Seen from any side, a mobile robot should show by a glowing line round its base that it is at work. This part forms that line and closes the gap between base cover and body shell. Looked at from above, both are rounded squares whose corner arcs are centred 60 mm from each middle line. The base cover's top is flat out to 224 mm from the middle, then rounds off with 6 mm. The shell's foot lies 18 mm above it and reaches out to 229 mm; a 2 mm foam tape under the foot is to be squeezed to 1.4 mm. Blue LEDs run inside on a circle of 183 mm radius, 5 to 15 mm above the cover's top. Run-off from the shell must not stand on the part. 300 a year.

The LEDs follow a circle and the line is a rounded square, so the light has further to go at the corners. Opal acrylic scatters it and hides the single LEDs, but doesn't even that out: with 62 mm to go instead of 37 mm, the corners get little more than half the light of the sides. The change is gradual, and the line stays unbroken.

Cut from plate, each ring would use up a piece 457 mm square. I laser cut a strip about 1.5 m long instead and bend it hot round a form, with corners of 168.5 mm outside. Its ends meet at the rear with a 0.6 mm gap, which is filled with clear sealant once the ring is bonded on, so that no run-off gets in there.

The height is 16.6 mm, which with the squeezed tape fills the 18 mm. The outside lies 228.5 mm from the middle, 0.5 mm behind the shell's foot, so drips fall past it. With a thickness of 8 mm, 3.5 mm still rest on the flat part of the base cover for the bond, and the tape has a full seat on top.

CAD program (FreeCAD, mm):

```python
"""Light ring."""

import FreeCAD as App
import Part
from FreeCAD import Vector

CORNER_CENTRE = 60
RING_H = 16.6
RING_HALF = 228.5
RING_T = 8
RING_SEAM = 0.6


def square(half, z0, z1):
    box = Part.makeBox(2 * half, 2 * half, z1 - z0, Vector(-half, -half, z0))
    uprights = [e for e in box.Edges if e.BoundBox.ZLength > (z1 - z0) / 2]
    return box.makeFillet(half - CORNER_CENTRE, uprights)


ring = square(RING_HALF, 0, RING_H)
ring = ring.cut(square(RING_HALF - RING_T, 0, RING_H))
ring = ring.cut(Part.makeBox(RING_SEAM, 30, RING_H, Vector(-RING_SEAM / 2, RING_HALF - 15, 0)))

result = ring
Part.show(result)
```
